- Closes one side of a drone's body between floor plate and deck, 27 mm apart, and covers the motor leads. The other side is the same, turned half round.
- Datum: frame centre, x outward, y lengthways, z from the floor.
- Posts: 5 mm round, at x = 13, y = ±28.2.
- On the front post, under the deck, lies a tie of the nose's side plate, the cheek: 2.5 mm thick, z = 24.5 to 27, out to x = 16.
- Floor slot at x = 16.5, y = 0: 2.1 x 10.1 mm.
- Circuit boards reach x = 18.2.
- Three 1.8 mm leads rise at about x = 28, y = ±22, and run in to the boards at z = 6.
- USB-C plug, 12.35 x 6.5 mm, enters at y = 0, z = 12.9.
- LED strip, 34 x 6.5 x 0.8 mm, inside at z = 21.3, shines out over the wall through a 2.2 mm high light guide.
- A 20 mm battery strap passes below the deck at mid-length.
- Must come off without tools once the deck is open.
- Outdoors, crashes; 2,000 a year.

This is a thin shell with clips, so I mould it in PC-ABS, which is tough and springs enough to snap. It is symmetrical front to back, and one mould serves both sides.

The wall is 1.6 mm thick with its inner face at x = 18.6, which leaves 0.4 mm to the boards. A clip at each end grips its post. The bore is 4.96 mm and the throat 4.84 mm, so each lip springs 0.08 mm. The cover comes off again and again, and PC-ABS bears a strain of about 2.5% once and 1.5% repeatedly. A lip about 1.1 mm thick and 3 mm long from throat to root strains by 1.5 x 1.1 x 0.08 / 3² = 1.47%, just within that. A throat of 4.5 mm would hook deeper, but its lips, 3.5 mm long, would spring 0.25 mm and strain by 1.5 x 1.1 x 0.25 / 3.5² = 3.4%. An 8 mm tab drops 1.6 mm into the floor slot and keeps the lower edge from swinging out.

Faceted hoods with 1.4 mm walls reach out over the rising leads. At mid-length the wall stops at z = 22.3. With the light guide on top, 2.5 mm remains below the deck for the strap.

The window is 13 x 7.2 mm and passes the whole plug. The mould draws outward, and its core forms the rooms inside the hoods and the outsides of the clips. The clips' bores are wider than their throats, so the core could not leave them: slides form them, drawn upward along the posts.

CAD program (build123d, mm):

```python
"""Side cover. Here z = 0 lies 17 mm below the floor, which is at FLOOR_Z."""

import math
from build123d import *

PLATE_T = 3
ARM_T = 8
STANDOFF_L = 27
BOTTOM_Z = 3
ARM_Z = BOTTOM_Z + PLATE_T
MID_Z = ARM_Z + ARM_T
FLOOR_Z = MID_Z + PLATE_T
TOP_Z = FLOOR_Z + STANDOFF_L
STANDOFFS = [(x, y) for y in (28.2, -28.2) for x in (13, -13)]
STANDOFF_D = 5
TIE_T = 2.5  # a tie of each cheek lies between its front standoff and the top plate
TIE_Z = TOP_Z - TIE_T
WALL_OUT = [(20.2, 19.6), (17.7, 22.1), (17.7, 29.3), (15.2, 31.9)]
WALL_IN = [(18.6, 19), (16.2, 21.4), (16.2, 28.8), (15.2, 29.9)]
STRAP_GAP_Y = 22.1
BULGE_Z = 39.3
USB_WINDOW = (13, 26.3, 33.5)  # wide, from, to: passes the largest USB-C plug, 12.35 x 6.5
HOOD_WALL = 1.4
HOOD_CROTCH = ((20, 4.5, FLOOR_Z), (34, 20.6, FLOOR_Z), (21.5, 9.5, 31.3))
HOOD_FLANK = ((28, 28.3, FLOOR_Z), (17.7, 29, FLOOR_Z), (17.7, 28.2, 31))
HOOD_END = ((34, 20.6, FLOOR_Z), (28, 28.3, FLOOR_Z), (32.8, 20.7, 20.8))
HOOD_TOP = ((32.8, 20.7, 20.8), (27.6, 27.3, 20.8), (21.5, 9.5, 31.3))
SHOULDER_STEP = ((22.8, 24.5, 24), (22.5, 10.6, 30), (22.6, 24.5, 27.3))
SHOULDER_TOP = ((22.6, 24.5, 27.3), (22.3, 10.6, 32.8), (20, 19.7, 33.5))
SIDE_TAB_X, SIDE_TAB_L, SIDE_FOOT_T = 15.6, 8, 1.5
TAB_T = 1.8
TAB_H = 1.6
CLIP_Z, CLIP_H, CLIP_WALL, CLIP_REACH, CLIP_BARB, CLIP_GRIP = 34.5, 5, 1.15, 2.4, 0.08, 0.04  # a clip on each standoff; a deeper barb overstrains its lips
TIE_ROOM_Z = TIE_Z - TAB_H - 0.4
STRIP = (34, 6.5, 0.8)
STRIP_Z = 38.3
STRIP_SEAT = 0.3


def both_ends(half):
    return [*half, *((x, -y) for x, y in reversed(half) if y)]


def outline(points, radius=0):
    """A polygon with rounded corners, facing +z."""
    turning = sum(a[0] * b[1] - b[0] * a[1] for a, b in zip(points, [*points[1:], points[0]]))
    with BuildSketch() as sketch:
        Polygon(*(points if turning > 0 else points[::-1]), align=None)
        if radius:
            fillet(sketch.vertices(), radius)
    return sketch.sketch


ON_FLOOR = (Align.CENTER, Align.CENTER, Align.MIN)


def facet(points, inset):
    """The plane of one of a hood's faces, facing out, moved in by inset."""
    a, b, c = (Vector(p) for p in points)
    normal = (b - a).cross(c - a).normalized()
    normal *= math.copysign(1, normal.dot(a - Vector(19, 18, FLOOR_Z + 1)))
    return Plane(a - normal * inset, z_dir=normal)


def hood(facets, inset=0, foot=FLOOR_Z):
    with BuildPart() as lump:
        with Locations((WALL_IN[-1][0], 0, foot)):
            Box(25, 35, BULGE_Z - foot, align=Align.MIN)
        for points in (HOOD_CROTCH, HOOD_FLANK, *facets):
            split(bisect_by=facet(points, inset), keep=Keep.BOTTOM)
    return lump.part


HOOD_PARTS = ((HOOD_END, HOOD_TOP), (SHOULDER_STEP, SHOULDER_TOP))


def body_room():
    """In plan: the room inside a side cover's wall."""
    return outline(both_ends([*WALL_IN, (WALL_IN[-1][0], 45), (0, 45)]))


def standoff_clip():
    """In plan, about a standoff's axis; it opens toward -x."""
    bore, outer = (STANDOFF_D - CLIP_GRIP) / 2, STANDOFF_D / 2 + CLIP_WALL
    throat = STANDOFF_D / 2 - CLIP_BARB
    nose = math.sqrt(bore**2 - throat**2)
    with BuildSketch() as clip:
        add(outline(both_ends([(-CLIP_REACH, outer - 0.15), (WALL_IN[1][0] + 0.5 - STANDOFFS[0][0], outer)])))
        Circle(bore, mode=Mode.SUBTRACT)
        add(outline(both_ends([(-CLIP_REACH, throat + 0.45), (-nose, throat), (0, throat)])), mode=Mode.SUBTRACT)
    return clip.sketch


wide, sill, lintel = USB_WINDOW
with BuildPart() as hoods:
    for facets in HOOD_PARTS:
        add(hood(facets))
    mirror(about=Plane.XZ)
    extrude(body_room(), TOP_Z, mode=Mode.SUBTRACT)
with BuildPart() as rooms:
    for facets in HOOD_PARTS:
        add(hood(facets, HOOD_WALL))
    mirror(about=Plane.XZ)
with BuildPart() as cover:
    extrude(Pos(0, 0, FLOOR_Z) * outline([*both_ends(WALL_OUT[::-1]), *both_ends(WALL_IN[::-1])[::-1]]), STANDOFF_L)
    with Locations((0, 0, BULGE_Z)):  # the battery strap passes here
        Box(50, 2 * STRAP_GAP_Y, 10, align=ON_FLOOR, mode=Mode.SUBTRACT)
    with Locations((WALL_IN[0][0], 0, BULGE_Z)):  # seat for the LED strip
        Box(STRIP_SEAT, STRIP[0], BULGE_Z - STRIP_Z + STRIP[1] / 2, align=(Align.MAX, Align.CENTER, Align.MAX))
    add(hoods.part)
    add(rooms.part, mode=Mode.SUBTRACT)
    with BuildSketch(Plane.YZ):
        with Locations((0, (sill + lintel) / 2)):
            RectangleRounded(wide, lintel - sill, 0.8)
    extrude(amount=25, mode=Mode.SUBTRACT)
    with BuildSketch(Plane.XY.offset(CLIP_Z)):
        with Locations(*STANDOFFS[::2]):
            add(standoff_clip())
        add(outline(both_ends([*WALL_OUT, (0, WALL_OUT[-1][1])])), mode=Mode.INTERSECT)
    extrude(amount=CLIP_H)
    with Locations((WALL_IN[1][0], 0, TIE_ROOM_Z)):  # room for the cheek's tie while the tab is lifted in
        Box(5, 70, 10, align=(Align.MAX, Align.CENTER, Align.MIN), mode=Mode.SUBTRACT)
    with Locations((SIDE_TAB_X, 0, FLOOR_Z)):  # foot and tab
        Box(WALL_IN[0][0] - SIDE_TAB_X, SIDE_TAB_L, SIDE_FOOT_T, align=(Align.MIN, Align.CENTER, Align.MIN))
        Box(TAB_T, SIDE_TAB_L, TAB_H, align=(Align.MIN, Align.CENTER, Align.MAX))

result = cover.part
```
